Needed: 400 a year of the part that closes the top of a syringe pump's cylinder, lets liquid in and out, and holds a pressure transducer. Datum: the cylinder's upper end face.

- Cylinder: 23 mm bore, M40 × 1.5 outside over its top 15 mm. Below the thread, a round groove, 38 mm at its root, ends 18 mm below the datum, where the 41 mm body begins. The piston stops 0.6 mm below the datum.
- Tubes: two of 1/8 in (3.18 mm), on opposite sides, with 5/16-24 zero-volume nuts and ferrules.
- Transducer: enters from above. Its 17 mm flange, 4 mm thick, sits on a 1 mm metal gasket, with a 10.8 mm nose reaching 3 mm below the flange. A nut with 8.5 mm of M20 × 1.5 thread presses it down.
- Transducer housing: stands on top with a 56 mm foot and two M4 screws 41 mm apart.
- Pressure: 689 bar, and no yield at 1,000 bar.
- Liquids: water, ethanol, solvents.
- A technician removes it with a spanner to change its seal.

I seal on the cylinder's end face with a 26 × 2 mm O-ring. Its groove is 1.5 mm deep, so the ring is squeezed by a quarter when metal meets metal, however hard the cap is tightened. Pressure presses the ring against the 30 mm outer wall, and the inner wall keeps it from being drawn in during filling.

For the cap to get that far, its mouth has a 45° countersink, 41.5 mm wide at the lower end. A plain thread starts at a sharp lower edge, 38.4 mm inside, which lands on the lower flank of the cylinder's groove 0.8 mm before metal meets metal, and the ring isn't squeezed at all. The countersink clears the groove, and passes the edge of the 41 mm body with 0.25 mm to spare all round.

At 1,000 bar the lift is 100 × 707 = 70.7 kN. Behind the thread, 56 mm outside and 40.6 mm inside leave 1,168 mm², or 61 MPa, which is easy for 316LN. The 56 mm matches the housing's foot and gives length for the ports, which go 15 mm deep before the 2.5 mm passages begin.

These passages meet two 3 mm risers, 8 mm either side of the axis, which open within the 23 mm bore. A third, on the axis, leads to the transducer. Its shelf lies 13.5 mm down: gasket, flange and nut thread together.

The cap is turned, then drilled, tapped and milled. Two flats, 44 mm apart, take the spanner on the lowest 12 mm.

CAD program (OpenSCAD, mm):

```openscad
// Cap. z = 0 is its lower end, 18 mm below the cylinder's upper end face.

$fn = 96;
eps = 0.01;

PITCH = 0.7;  // ISO coarse thread, M4
HEAD_D = 40;
CAP_D = 56;
CAP_H = 47;
CAP_SEAT = 18;
CAP_FLATS = 44;
FLAT_H = 12;
CAP_RELIEF = [HEAD_D + 0.6, 3];
CAP_MOUTH = [41.5, 38.4];  // 45 degree countersink, from the lower end to the thread's inside: clears the cylinder's groove
GLAND = [30, 24.8, 1.5];  // the groove squeezes its O-ring, of 90 Shore, by a quarter
PORT_Z = 28;
RISER_X = 8;
PASSAGE = 2.5;
PORT_D = 7.94;
PORT_THREAD = 7.8;
PORT_CORE = [6.9, 9.5];
PORT_PILOT = [3.25, 15];
PORT_CONE = 5.1;
CONE_ANGLE = 40;
GAUGE_THREAD = 20;
GAUGE_PITCH = 1.5;
GAUGE_DEPTH = 10;
GAUGE_SHELF = 13.5;
GAUGE_NOSE = [11.2, 16.5];
GAUGE_PASSAGE = 3;
HOUSING_BOLT = 20.5;
HOUSING_TAP = 8;
CHAMFER = 0.5;

CONE_SLOPE = tan(CONE_ANGLE / 2);

// Drilled down from the origin.
module hole(d, depth) {
    translate([0, 0, -depth])
        cylinder(d = d, h = depth + eps);
}

// Blind tapped hole, drilled three pitches deeper than the thread.
module tapped(d, depth, pitch = PITCH) {
    hole(d, depth);
    hole(d - pitch, depth + 3 * pitch);
}

module body() {
    r = CAP_D / 2;
    difference() {
        rotate_extrude()
            polygon([
                [0, 0], [r - CHAMFER, 0], [r, CHAMFER],
                [r, CAP_H - CHAMFER], [r - CHAMFER, CAP_H], [0, CAP_H]
            ]);
        for (s = [1, -1])
            translate([-CAP_D / 2 - eps, s * (CAP_FLATS + CAP_D) / 2 - CAP_D / 2, -eps])
                cube([CAP_D + 2 * eps, CAP_D, FLAT_H + eps]);
    }
}

module head_bore() {
    translate([0, 0, -eps])
        cylinder(d = HEAD_D, h = CAP_SEAT + eps);
    translate([0, 0, -eps])
        cylinder(d1 = CAP_MOUTH[0] + 2 * eps, d2 = CAP_MOUTH[1], h = (CAP_MOUTH[0] - CAP_MOUTH[1]) / 2 + eps);
    translate([0, 0, CAP_SEAT - CAP_RELIEF[1]])
        cylinder(d = CAP_RELIEF[0], h = CAP_RELIEF[1]);
    translate([0, 0, CAP_SEAT - eps])
        linear_extrude(GLAND[2] + eps)
            difference() {
                circle(d = GLAND[0]);
                circle(d = GLAND[1]);
            }
}

module gauge_port() {
    hole(GAUGE_THREAD, GAUGE_DEPTH);
    hole(GAUGE_THREAD - GAUGE_PITCH, GAUGE_SHELF);
    hole(GAUGE_NOSE[0], GAUGE_NOSE[1]);
    hole(GAUGE_PASSAGE, CAP_H);
}

module port() {
    cone_h = PORT_CONE / 2 / CONE_SLOPE;
    hole(PORT_D, PORT_THREAD);
    hole(PORT_CORE[0], PORT_CORE[1]);
    hole(PORT_PILOT[0], PORT_PILOT[1]);
    hole(PASSAGE, CAP_D / 2 - RISER_X);
    translate([0, 0, -PORT_CORE[1] - cone_h])
        cylinder(r1 = 0, r2 = PORT_CONE / 2 + eps * CONE_SLOPE, h = cone_h + eps);
}

difference() {
    body();
    head_bore();
    translate([0, 0, CAP_H])
        gauge_port();
    for (s = [1, -1]) {
        translate([s * HOUSING_BOLT, 0, CAP_H])
            tapped(4, HOUSING_TAP);
        translate([s * CAP_D / 2, 0, PORT_Z])
            rotate([0, s * 90, 0])
                port();
        translate([s * RISER_X, 0, -eps])
            cylinder(d = GAUGE_PASSAGE, h = PORT_Z + 1.5 + eps);
    }
}
```
